- Job: couples a cardan shaft to a roll shaft in a tow crimper head.
- Datum: outer face of the ball bearing's inner ring; outward is positive. The hub also clamps this ring.
- Roll shaft: 30 mm, ending at 46.5 mm, with an M8 thread in its end. Key 8 x 7 x 36, centred at 25 mm.
- Lip seal: 42 mm, lip at about 19.5 mm. The cover around it ends at 24.5 mm.
- Cardan flange: meets the hub at 55.5 mm; 70 mm across, four M5 on a 60 mm circle, 45 mm centring bore.
- Torque 36 N m at 530 rpm, in either direction.
- Greased inside, hosed outside.
- 80 a year, two per machine.

Seal, shaft and cardan flange must run true to each other, so bore, pilot and flange face are turned in one chucking from C45 bar, and the seal land is ground on a mandrel in that bore. The keyway is broached. The hub is nickel plated last, electroless and 0.025 mm thick, with bore, keyway, land, pilot and threads to size after plating: the keyway is broached 0.05 mm wider and the threads are tapped oversize to leave room for the nickel. Bare C45 is too soft for the lip and would rust; this nickel has about 500 HV, enough at the land's 1.2 m/s.

The key sees 36 N m / 15 mm = 2.4 kN. On 28 x 3 mm that is 29 N/mm², so plain C45 will do. The 42 mm land leaves 2.7 mm over the middle of the keyway and 2.3 mm over its corners. Beyond the cover the hub thickens to 50 mm, where an M6 set screw bears on the key.

The flange is 70 x 7 mm with M5 threads, and a pilot 3 mm high centres the cardan shaft. Inside the pilot a 38 mm recess goes 5 mm below the flange face. It hides the washer and countersunk screw that pull the hub against the bearing, so the cardan flange seats flat.

The part in FreeCAD (millimetres):

```python
"""Drive hub. z runs outward from the middle of the roll; the brief's datum lies at z = HUB_AT = 111."""

import FreeCAD as App
import Part
from FreeCAD import Vector
from math import cos, radians, sin

SLIP = 0.02
HALF_W = 102.5
FLANGE_T = 14
FLANGE_END = HALF_W + FLANGE_T
NEEDLE_AT = 50
NEEDLE_W = 22
RING_AT = NEEDLE_AT + NEEDLE_W
RING_W = 5
BALL_AT = RING_AT + RING_W
BALL_W = 17
COVER_T = 11
CONE_H = 8
COVER_END = FLANGE_END + COVER_T
SEAL_BORE = 42
HUB_AT, HUB_END, HUB_D, HUB_BORE = BALL_AT + 2 * BALL_W, 166.5, 50, 30  # inner end and bore
HUB_FLANGE_D, HUB_FLANGE_T, HUB_PCD, HUB_BOLT, RECESS_D, RECESS = 70, 7, 60, 5, 38, 5
PILOT_D, PILOT_H = 45, 3  # centres the cardan shaft's flange
HUB_NECK = COVER_END + CONE_H + 2
KEY_W = 8
KEY_HUB = 3.3
GRUB_AT = 148  # set screw on the key
DOWN = Vector(0, 0, -1)
RIGHT = Vector(1, 0, 0)


def turn(profile):
    """Revolves a profile of (diameter, z) corners about z; a third number chamfers that corner."""
    corners = [Vector(p[0] / 2, 0, p[1]) for p in profile]
    points = []
    for i, p in enumerate(profile):
        corner = corners[i]
        if len(p) == 3:
            for neighbour in (corners[i - 1], corners[(i + 1) % len(corners)]):
                points.append(corner + (neighbour - corner).normalize() * p[2])
        else:
            points.append(corner)
    face = Part.Face(Part.makePolygon(points + points[:1]))
    return face.revolve(Vector(0, 0, 0), Vector(0, 0, 1), 360)


def drill(places, way, d, depth):
    return [Part.makeCylinder(d / 2, depth, p, way) for p in places]


def circle_of(pcd, angles, z):
    return [Vector(pcd / 2 * cos(radians(a)), pcd / 2 * sin(radians(a)), z) for a in angles]


back, floor, nose, pilot = HUB_END - HUB_FLANGE_T, HUB_END - RECESS, HUB_END + PILOT_H, PILOT_D - SLIP
hub = turn([(HUB_BORE, HUB_AT, 1), (SEAL_BORE, HUB_AT, 1), (SEAL_BORE, HUB_NECK), (HUB_D, HUB_NECK, 0.5), (HUB_D, back, 0.8), (HUB_FLANGE_D, back, 0.5),
            (HUB_FLANGE_D, HUB_END, 1), (pilot, HUB_END), (pilot, nose, 0.5), (RECESS_D, nose, 0.5), (RECESS_D, floor), (HUB_BORE, floor, 0.5)])
hub = hub.cut(Part.makeBox(HUB_BORE / 2 + KEY_HUB, KEY_W, HUB_END - HUB_AT, Vector(0, -KEY_W / 2, HUB_AT)))
hub = hub.cut(drill(circle_of(HUB_PCD, range(45, 360, 90), HUB_END), DOWN, HUB_BOLT, HUB_FLANGE_T))
hub = hub.cut(drill([Vector(0, 0, GRUB_AT)], RIGHT, 6, HUB_D / 2 + 1))

result = hub
Part.show(result)
```
